Five keyed hubs in a robot's wrist, four belt pulleys and a bevel gear, are each held on their shaft from the end. One part should serve all five.

- Shafts: 11 and 12 mm, with an M4 thread 10 mm deep in the end. Each stops 0.4 to 0.5 mm inside the hub's face.
- Hub faces: 17 and 18 mm across at the pulleys, 27 mm at the bevel gear.
- Room: a cover's inside lies 4.5 mm from the pulleys' faces. At the bevel gear, the mating teeth come within 14 mm of the shaft's axis.
- Load: the screw's own pull, about 4 kN. Keys take the torque.
- Number: 2,000 a year.

The cover decides the shape. With only 4.5 mm of room, a washer with a normal screw head on top would touch it, so the head must sink in. An M4 countersink, 9 mm across, takes 2.25 mm of depth before the 4.5 mm hole, and a 3 mm thick washer holds it. That leaves 1.5 mm to the cover.

At 18 mm across, it covers the pulleys' hubs and stays clear of the bevel teeth. The shaft stops short of the hub's face, so the screw's pull goes into the hub and not the shaft's end. On the ring outside a 12 mm bore that is about 35 MPa, easy for C45.

It is turned and parted off the bar, then faced on the second side. Both outer edges get a 0.5 mm chamfer.

The model, in OpenSCAD:

```openscad
// Wrist end washer.

$fn = 96;

EDGE = 0.5;
CLEAR = 4.5;  // M4

// diameter, thickness, countersink
d = 18;
thick = 3;
sink = 9;

module end_washer() {
    rotate_extrude()
        polygon([
            [CLEAR / 2, 0],
            [d / 2 - EDGE, 0],
            [d / 2, EDGE],
            [d / 2, thick - EDGE],
            [d / 2 - EDGE, thick],
            [sink / 2, thick],
            [CLEAR / 2, thick - (sink - CLEAR) / 2]
        ]);
}

end_washer();
```
